A closed cover shuts the rear of each 20 mm bore in an air cylinder. There is little length for it, because an air port and the retracted piston lie just inside. Depths are from the cover's outer face.

- Retained by a DIN 472 ring, 22 × 1, on the outer face.
- Body: a seat 22 across with a step at 1.0, then a cone that narrows to the 20 mm bore at 2.65.
- Air drilling across the bore: starts at 4.85. The seal must stay clear of it.
- Piston at its furthest overrun: rear face at 5.8, with a boss 11 across that reaches to 2.8. Neither may touch.
- Seal: O-ring 17 × 1.5.
- Pressure: 0.7 MPa, proof 1.05, which is 330 N.
- Quantity: 20,000 a year.

Everything here is a matter of tenths along the axis. The O-ring has to sit past the cone, in the true bore, yet short of the air drilling. Its groove is centred at 3.6 mm and 2 mm wide, so it ends at 4.6, 0.25 mm before the drilling. At 17.6 mm across its floor it squeezes the ring by 20%.

The cover is 5.4 mm long, 0.4 short of the piston's rear face. A recess 12 mm across and 3 deep takes the boss, also with 0.4 mm to spare, and leaves a 2.4 mm floor.

The flange is 21.8 mm across and 1 mm thick, which fills the space between step and ring. At proof pressure it shears at 330 / (π × 19.9 × 1) = 5.3 MPa.

It is a round part with one critical groove, so I turn it from 6061-T6 bar, with spigot, groove and recess in one chucking, and anodise it.

CAD program (build123d, mm):

```python
"""Head cover. Seals in the bore itself, past the lead-in. Origin: the outer face."""

from build123d import *

BORE = 20
ROD = 10
SEAT_D = 22  # seats of the covers: the seals pass them and their ring grooves without touching
RING_GROOVE_W = 1.1
RING_MARGIN = 1.5
RING_FACE = RING_MARGIN + RING_GROOVE_W
REAR_SEAT_L = RING_FACE + 1
FLANGE_D = SEAT_D - 0.2
COVER_GLAND_D = 17.6
GLAND_W = 2
HEAD_FLANGE, HEAD_D, HEAD_L, HEAD_EDGE = REAR_SEAT_L - RING_FACE, BORE - 0.1, 5.4, 0.2
HEAD_GLAND_Z = 3.6
HEAD_RECESS_D, HEAD_RECESS = 12, 3
UP = (Align.CENTER, Align.CENTER, Align.MIN)


def rims(part, d, *zs):
    """The round edges of diameter d at the heights zs."""
    return [e for e in part.edges().filter_by(GeomType.CIRCLE)
            if abs(e.radius - d / 2) < 1e-4 and any(abs(e.arc_center.Z - z) < 1e-4 for z in zs)]


with BuildPart() as cover:
    Cylinder(FLANGE_D / 2, HEAD_FLANGE, align=UP)
    Cylinder(HEAD_D / 2, HEAD_L, align=UP)
    with Locations((0, 0, HEAD_L)):
        Hole(HEAD_RECESS_D / 2, HEAD_RECESS)
    with BuildSketch(Plane.XZ):
        with Locations((COVER_GLAND_D / 2, HEAD_GLAND_Z)):
            Rectangle(ROD, GLAND_W, align=(Align.MIN, Align.CENTER))
    revolve(axis=Axis.Z, mode=Mode.SUBTRACT)
    chamfer(rims(cover, FLANGE_D, 0) + rims(cover, HEAD_D, HEAD_L) + rims(cover, HEAD_RECESS_D, HEAD_L), HEAD_EDGE)

result = cover.part
```
